Connects a covered linear drive to the carriage plate in front. Datum: middle of four rail blocks, on their top faces; y up, z outward.

- Blocks: centres (±68, ±41), 34 mm high in y, M4 threads on 26 x 26.
- Nut housing, z = 0: M5 at x -20 and -1, dowels at x -10.5, all at y ±25.5.
- Carriage plate seat: z = 28, M6 at x ±10, ±55, ±81 and dowels at ±68, y = -74.
- Cover: inside to y = 62.5; outside at y = -62 and z = 24. The only way out is a slot at the bottom, z = -2 to 14.
- Grease must reach ports at (±93, -41), (24, -17) and (±43, -17) with the cover on.
- Load: 20 kg, 50 mm in front of the slot; thrust 1,010 N.
- Coolant and grit; 120 a year.

Everything must leave through a 16 mm slot, so the saddle is a 12 mm plate with 2 mm of air on both sides. Below the cover it turns outward in a rib 20 mm wide, which rises to the carriage plate's seat at 28 mm. The rib stands 2 mm off the cover.

The hanging load bends the plate with 196 N x 50 mm = 10 N·m. Over a 200 x 12 mm section that is 2 MPa, so aluminium is ample, and it keeps the moving mass low. It is milled from 6061 plate, the blocks' seat first, since the rib's seat must be parallel to it.

Two dowels at y = -21 rest against the lower blocks' edges and square the saddle to their rail. Screw heads for blocks and housing are sunk in the plate.

Five 7 mm ways run up from the rib's underside, each with an M8 x 1 nipple thread, and 3 mm holes lead to the ports. Grease can be pumped in from below.

The model, in build123d:

```python
"""Saddle."""

from build123d import *

UP = (0, 0, 1)
DOWN = (0, 0, -1)
RIGHT = (1, 0, 0)
FRONT = (0, -1, 0)
BACK = (0, 1, 0)
SIDES = (-1, 1)
PITCH = {3: 0.5, 4: 0.7, 5: 0.8, 6: 1, 8: 1.25, 10: 1.5, 16: 2, 20: 1.5}
CLEAR = {3: 3.4, 4: 4.5, 5: 5.5, 6: 6.6, 8: 9, 10: 11}
COUNTERBORE = {4: 8, 5: 10, 6: 11, 10: 18}
DOWEL_D = 6
DOWEL_TIGHT = 5.98
MODULE_DEPTH = 80
SEAT_Z = 28
RAIL_OFF = 41
BLOCK_TOP = 28
BLOCK_W = 34
BLOCK_HOLES = 26
BLOCK_OFF = 68
NUT_FLANGE_T = 10
NUT_FACE = 19
HOUSING_ROW = 25.5
HOUSING_SCREWS, HOUSING_DOWELS = ([(x, s * HOUSING_ROW) for x in xs for s in SIDES] for xs in ((-20, -1), (-10.5,)))
SADDLE_L, SADDLE_T, SADDLE_TOP, RIB_IN, RIB_OUT = 200, 12, 60.5, 64, 84
SADDLE_Z, RIB_TOP = SEAT_Z + BLOCK_TOP, MODULE_DEPTH + 4
RIB_Y = (RIB_IN + RIB_OUT) / 2
BLOCK_AT = [(s * BLOCK_OFF, t * RAIL_OFF) for s in SIDES for t in SIDES]
BLOCK_SCREWS = [(x + s * BLOCK_HOLES / 2, y + t * BLOCK_HOLES / 2) for x, y in BLOCK_AT for s in SIDES for t in SIDES]
RIB_SCREWS, DOWELS = ([(s * x, -RIB_Y) for x in xs for s in SIDES] for xs in ((10, 55, 81), (68,)))
STOP_PINS = [(s * BLOCK_OFF, (BLOCK_W + DOWEL_D) / 2 - RAIL_OFF) for s in SIDES]  # they set the saddle against the lower rail's blocks
GREASE_WAY, GREASE_WAY_L, GREASE_HOLE, GREASE_Y, BLOCK_PORT, NIPPLE_D, NIPPLE_L = 7, 70, 3, -17, 25, 8, 5.5  # five nipples under the saddle
GREASE_TUBES = [(s * (BLOCK_OFF - BLOCK_PORT), GREASE_Y) for s in SIDES]  # on to the upper blocks
GREASE_PORTS = [*GREASE_TUBES, *((s * (BLOCK_OFF + BLOCK_PORT), -RAIL_OFF) for s in SIDES), (NUT_FACE + NUT_FLANGE_T / 2, GREASE_Y)]


def at(x, y, z, way=UP, x_dir=None):
    """A place whose z axis points the given way."""
    return Location(Plane((x, y, z), x_dir=x_dir or (BACK if abs(way[0]) > 0.9 else RIGHT), z_dir=way))


def block(x0, x1, y0, y1, z0, z1, mode=Mode.ADD):
    with Locations(((x0 + x1) / 2, (y0 + y1) / 2, (z0 + z1) / 2)):
        Box(abs(x1 - x0), abs(y1 - y0), abs(z1 - z0), mode=mode)


def boss(d, z0, z1, places=((0, 0),), mode=Mode.ADD):
    with Locations(*places):
        with Locations((0, 0, (z0 + z1) / 2)):
            Cylinder(d / 2, abs(z1 - z0), mode=mode)


def bore(d, depth, places):
    boss(d, -depth, 0, places, Mode.SUBTRACT)


def tapped(d, depth, places):
    """Blind threads, with the tap drill three pitches deeper."""
    bore(d, depth, places)
    bore(round(d - PITCH[d], 1), depth + 3 * PITCH[d], places)


def counterbored(d, through, places):
    bore(CLEAR[d], through, places)
    bore(COUNTERBORE[d], d + 0.5, places)


def on_top(z, points):
    return [Pos(x, y, z) for x, y in points]


def outline(points):
    """A polygon in the open sketch, whichever way round its points go."""
    turn = sum(a[0] * b[1] - a[1] * b[0] for a, b in zip(points, [*points[1:], points[0]]))
    Polygon(*(points if turn > 0 else points[::-1]), align=None)


def rectangle(x0, x1, y0, y1):
    """Corners clockwise, the left side first."""
    return [(x0, y0), (x0, y1), (x1, y1), (x1, y0)]


NIPPLES = [at(x, -RIB_OUT, SADDLE_T / 2, FRONT) for x, _ in GREASE_PORTS]

rib = RIB_TOP - SADDLE_Z
with BuildPart() as saddle:
    with BuildSketch() as face:
        outline(rectangle(-SADDLE_L / 2, SADDLE_L / 2, -RIB_OUT, SADDLE_TOP))
        fillet(face.vertices(), 2)
    extrude(amount=rib)
    block(-SADDLE_L, SADDLE_L, -RIB_IN, RIB_OUT, SADDLE_T, rib, Mode.SUBTRACT)  # the rib reaches round the cover's lower lip
    counterbored(4, SADDLE_T, on_top(SADDLE_T, BLOCK_SCREWS))
    counterbored(5, SADDLE_T, on_top(SADDLE_T, HOUSING_SCREWS))
    tapped(6, 14, on_top(rib, RIB_SCREWS))
    bore(DOWEL_TIGHT, rib, on_top(rib, DOWELS + STOP_PINS + HOUSING_DOWELS))
    bore(NIPPLE_D, NIPPLE_L + 2, NIPPLES)  # M8 x 1
    bore(GREASE_WAY, GREASE_WAY_L, NIPPLES)
    bore(GREASE_HOLE, SADDLE_T / 2, [at(x, y, 0, DOWN) for x, y in GREASE_PORTS])

result = saddle.part
```
